Inside the turning cap of a camera head, a flat six-wire ribbon leaves its coil and must be held so that only the coil flexes. Design the clamp for that turning end.

It bolts to the outer face of a sheet-steel carrier, 22 mm wide and 1.5 mm thick, which stands 30.5 mm from the pan axis and can be tapped M2. Datum is the ribbon's centre height on that face, which is flat from 3.8 mm below it to 7.7 mm above, where the sheet bends in towards the axis. The ribbon is 7.6 mm wide and 0.9 to 1 mm thick. It arrives level from the right, seen from outside the carrier, is folded at 45° on the clamp's centreline, and leaves straight up. The fold is 4 mm thick and must not be crushed.

A glued-in rubber pad, 4 × 7.4 × 1.5 mm, does the gripping, squeezed by 15 to 25%. The deck is 4.3 mm below the datum, the cap's roof 10.7 mm above, and the cap's wall 38 mm from the axis. 20 a year.

Gripping and folding need different depths, so the clamp has two pockets in its seating face. It is a small block of 6061, 22 × 13.5 × 5.5 mm, milled from bar.

A channel 9 mm wide and 4.1 mm deep runs its full height and houses the 4 mm fold without pressing on it. From the centreline to the side where the ribbon arrives, a pocket 2.15 mm deep, open at the lower edge and reaching 3.9 mm above the datum, holds ribbon and pad. With 1 mm ribbon the pad is squeezed 0.35 mm, or 23%; with 0.9 mm ribbon, 17%.

One M2 screw sits at the datum height, 8 mm to the closed side. On the other side the ribbon is in the way, so that screw moves up 6.3 mm. Both heads are sunk 3 mm and leave a 2.5 mm web, so an M2 × 4 screw just fills the carrier's 1.5 mm.

The outer upright edges are rounded 2 mm, which leaves 0.8 mm to the cap's wall.

The part in FreeCAD (millimetres):

```python
"""Carrier clamp. Holds the coil's turning end to the carrier.

Drawn lying on its seating face, z = 0. The datum is y = 0, +y is up, and the ribbon arrives from +x.
"""

import FreeCAD as App
import Part
from FreeCAD import Vector

CLEAR = {1.6: 1.8, 2: 2.2, 2.5: 2.7, 3: 3.4}  # ISO 273
CBORE = {1.6: 3.4, 2: 4.3, 3: 6}
RIBBON_T = 1
FOLD_R = 1.5
CLAMP_W, CLAMP_T, CLAMP_ROUND, CLAMP_SKIRT, CLAMP_WEB, CLAMP_SCREW_X = 22, 5.5, 2, 3.8, 2.5, 8
CARRIER_CLAMP_H, CARRIER_SCREW_Y = 9.7, 6.3
PAD_SIZE = (4, 7.4, 1.5)
PAD_SQUEEZE = 0.35
FOLD_ROOM = (9, 2 * FOLD_R + RIBBON_T + 0.1)  # width, depth
PAD_ROOM = (3.9, RIBBON_T + PAD_SIZE[2] - PAD_SQUEEZE)  # reach from the ribbon's middle, depth


def blind_hole(part, top, d, depth):
    return part.cut(Part.makeCylinder(d / 2, depth, top, Vector(0, 0, -1)))


def counterbored_hole(part, top, d, depth, through):
    part = blind_hole(part, top, CBORE[d], depth)
    return blind_hole(part, top, CLEAR[d], through)


CARRIER_CLAMP_HOLES = [(-CLAMP_SCREW_X, 0), (CLAMP_SCREW_X, CARRIER_SCREW_Y)]

height = CARRIER_CLAMP_H
holes = CARRIER_CLAMP_HOLES

clamp = Part.makeBox(CLAMP_W, CLAMP_SKIRT + height, CLAMP_T, Vector(-CLAMP_W / 2, -CLAMP_SKIRT, 0))
top_sides = [
    e for e in clamp.Edges
    if abs(e.CenterOfMass.z - CLAMP_T) < 1e-4 and abs(abs(e.CenterOfMass.x) - CLAMP_W / 2) < 1e-4
]
clamp = clamp.makeFillet(CLAMP_ROUND, top_sides)
clamp = clamp.cut(Part.makeBox(FOLD_ROOM[0], 2 * height, FOLD_ROOM[1], Vector(-FOLD_ROOM[0] / 2, -height, 0)))
clamp = clamp.cut(Part.makeBox(CLAMP_W, 2 * PAD_ROOM[0], PAD_ROOM[1], Vector(0, -PAD_ROOM[0], 0)))
for x, y in holes:
    clamp = counterbored_hole(clamp, Vector(x, y, CLAMP_T), 2, CLAMP_T - CLAMP_WEB, CLAMP_T)

result = clamp.removeSplitter()
Part.show(result)
```
